- Driven pulley on the hollow input shaft of a robot's roll reducer.
- Shaft: 40 mm, seat 14 long from its shoulder to its end. A key 6 wide and 10 long stands 1.5 proud, from 2 mm off the shoulder.
- Belt: HTD 5M, 9 wide. The motor pulley has 20 teeth, and a flange only on the side away from the motor, which is this shaft's free end.
- The motor runs at up to 6,000 rpm; this shaft must then turn at about 3,330.
- Peak torque here: about 6 N m, in both directions.
- It must not creep along the shaft.
- Dry, closed room. One per robot, 60 a year.

The speeds ask for 6,000 / 3,330 = 1.8, so 36 teeth against 20. That gives a 56.2 mm outside diameter and leaves 5.9 mm between tooth root and bore, and 4 mm over the keyway, which is enough for 6 N m.

The key carries the torque: 6 N m at 20 mm is 300 N, or 20 MPa on its 1.5 x 10 mm flank. Aluminium 6061-T6 bears that and adds little inertia. At this volume it is turned from bar, the tooth gaps are milled and the keyway broached.

The pulley is 13 mm long, inside the 14 mm seat. Its one flange, 1.5 thick and 61.2 across, lies at the shoulder end. With the motor's flange on the other side, the belt is held both ways and still slips onto this pulley from the free end. An M4 set screw on the key stops creep and carries no torque.

The model, in CadQuery:

```python
"""Roll pulley."""

import math
import cadquery as cq

LEAD = 0.5
KEY_WIDTH, KEY_OUT = 6, 1.5  # the key's width, and how far it stands out; the hollow 40 has a low one
KEY_PLAY = 0.05
BELT_PITCH = 5
BELT_LINE = 0.57
PULLEY_LONG = 13
PULLEY_FLANGE = 1.5
GROOVE = 3.2
GROOVE_DEEP = 2.2
SET_SCREW = 4
SET_SCREW_LEVEL = 7
TEETH, SHAFT = 36, 40

pulley_d = round(TEETH * BELT_PITCH / math.pi - 2 * BELT_LINE, 1)
pulley_r = pulley_d / 2
flange_r = (pulley_d + 5) / 2
bore_r = (SHAFT + 0.02) / 2

blank = (
    cq.Workplane("XZ")
    .polyline([
        (bore_r + LEAD, 0),
        (flange_r - LEAD, 0),
        (flange_r, LEAD),
        (flange_r, PULLEY_FLANGE - LEAD),
        (flange_r - LEAD, PULLEY_FLANGE),
        (pulley_r, PULLEY_FLANGE),
        (pulley_r, PULLEY_LONG - LEAD),
        (pulley_r - LEAD, PULLEY_LONG),
        (bore_r + LEAD, PULLEY_LONG),
        (bore_r, PULLEY_LONG - LEAD),
        (bore_r, LEAD),
    ])
    .close()
    .revolve(360, (0, 0, 0), (0, 1, 0))
)

grooves = (
    cq.Workplane("XY", origin=(0, 0, PULLEY_FLANGE))
    .polarArray(pulley_r - GROOVE_DEEP + GROOVE, 0, 360, TEETH)
    .slot2D(2 * GROOVE, GROOVE)
    .extrude(PULLEY_LONG)
)

keyway = cq.Workplane("XY").box(
    SHAFT / 2 + KEY_OUT + 6 * KEY_PLAY,
    KEY_WIDTH + KEY_PLAY,
    PULLEY_LONG,
    centered=(False, True, False),
)

set_screw = (
    cq.Workplane("YZ", origin=(pulley_r, 0, SET_SCREW_LEVEL))
    .circle(SET_SCREW / 2)
    .extrude(-((pulley_d - SHAFT) / 2 + 1.5))
)

result = blank.cut(grooves).cut(keyway).cut(set_screw)
```
